Job: join can, shaft and propeller of a drone's anticlockwise motor. It turns at up to 10,000 rpm and passes 0.045 N m and 3.6 N of lift. The windings below run hot and need air.

Datum: motor's mounting face, z up the shaft.
- Steel can: 26.2 mm bore, 28 mm outside, top edge at z = 14.
- Shaft: 3 mm, top end at z = 16.4.
- Upper bearing: inner ring 4.6 mm across, top at z = 11.3. Only this ring may be touched.
- Windings reach z = 12.
- Propeller: underside at z = 19.8 with a 4.1 mm centre hole. Two 2.1 mm drive pegs at 4.4 mm radius, opposite each other, reach down to z = 13.8. An M2 screw ends at z = 17.4.

Clockwise propellers have pegs at 5.5 mm radius and must not go on. Quantity: 40,000 a year.

Shaft bore, can seat and propeller spigot must share one axis at 10,000 rpm, which favours turning. Aluminium 6061-T6 keeps the rotor light; it is anodised black.

The 2.98 mm bore is a press fit on the shaft. It stops at a floor at z = 16.4, so the shaft's end sets the cap's height. A 4.2 mm nose touches only the bearing's inner ring.

A 26.16 mm spigot, 1 mm long, centres the can with room for adhesive, and a 26.8 mm rim rests on the can's edge. The underside at z = 13 clears the windings by 1 mm. Six 4.6 mm holes let the air through.

On top, a 5.4 mm boss carries the propeller at z = 19.8, and a 4 mm spigot centres it. The M2 thread runs down the boss. Two 2.2 mm holes at 4.4 mm radius take the pegs, about 5 N each at peak torque. Pegs at 5.5 mm radius find no hole that lets them in.

The model, in build123d:

```python
"""Motor cap."""

import math
from build123d import *

SIDES = (1, -1)                     # of the axis, for the two peg holes
DRAFT = 1
GLUE_GAP = 0.04                     # on the diameter of a bonded seat
TUBE_TOP = 11.3
SHAFT_D = 3
SHAFT_ENDS = (-3.5, 16.4)
CAN_BORE = 26.2
CAN_TOP = 14
CAP_D, CAP_Z, CAP_TOP, VENT_D, VENT_R = 26.8, 13, 16.2, 4.6, 8.8
PEG_D = 2.2
CAP_BORE_TOP = SHAFT_ENDS[1]
CAP_LEAD = 0.2
PEGS = {1: (4.4, 90), -1: (5.5, 30)}      # radius and angle of the drive pegs by hand, so that a propeller fits only its own motors
HUB_Z = 19.8


def tan(angle):
    return math.tan(math.radians(angle))


def polar(radius, angle):
    return radius * math.cos(math.radians(angle)), radius * math.sin(math.radians(angle))


def peg(d, z0, z1, at=(0, 0), draft=DRAFT):
    """A round boss or hole, d across at z0, that narrows toward z1."""
    plane, height = Plane((*at, z0), x_dir=(1, 0, 0), z_dir=(0, 0, z1 - z0)), abs(z1 - z0)
    return Solid.make_cone(d / 2, d / 2 - height * tan(draft), height, plane) if draft else Solid.make_cylinder(d / 2, height, plane)


def turned(profile):
    """A solid about z from (radius, z) corners."""
    with BuildPart() as part:
        with BuildSketch(Plane.XZ):
            with BuildLine():
                Polyline(profile, close=True)
            make_face()
        revolve(axis=Axis.Z)
    return part.part


def cap_underside():
    spigot = (CAN_BORE - GLUE_GAP) / 2
    return [(2.1, TUBE_TOP), (2.1, TUBE_TOP + 0.4), (3.2, TUBE_TOP + 0.4), (3.2, CAP_Z), (spigot - 0.3, CAP_Z), (spigot, CAP_Z + 0.3), (spigot, CAN_TOP), (CAP_D / 2, CAN_TOP), (CAP_D / 2, CAP_TOP - 0.6)]


def cap_top():
    return [(CAP_D / 2, CAP_TOP - 0.6), (CAP_D / 2 - 0.6, CAP_TOP), (2.7, CAP_TOP), (2.7, HUB_Z), (2, HUB_Z), (2, HUB_Z + 0.7), (1.7, HUB_Z + 1)]


def drive_pegs(hand):
    radius, angle = PEGS[hand]
    return [polar(side * radius, angle) for side in SIDES]


hand = 1

with BuildPart() as part:
    add(turned([(0, TUBE_TOP), *cap_underside(), *cap_top()[1:], (0, HUB_Z + 1)]))
    add([peg(SHAFT_D - 0.02, TUBE_TOP, CAP_BORE_TOP, draft=0), peg(2, TUBE_TOP, HUB_Z + 1, draft=0)], mode=Mode.SUBTRACT)      # pressed on the shaft; M2
    add([peg(VENT_D, CAP_Z, CAP_TOP, polar(VENT_R, a), 0) for a in range(0, 360, 60)], mode=Mode.SUBTRACT)
    add([peg(PEG_D, CAP_Z, CAP_TOP, at, 0) for at in drive_pegs(hand)], mode=Mode.SUBTRACT)
    add(peg(SHAFT_D + 2 * CAP_LEAD, TUBE_TOP, TUBE_TOP + 2 * CAP_LEAD, draft=45), mode=Mode.SUBTRACT)

result = part.part
```
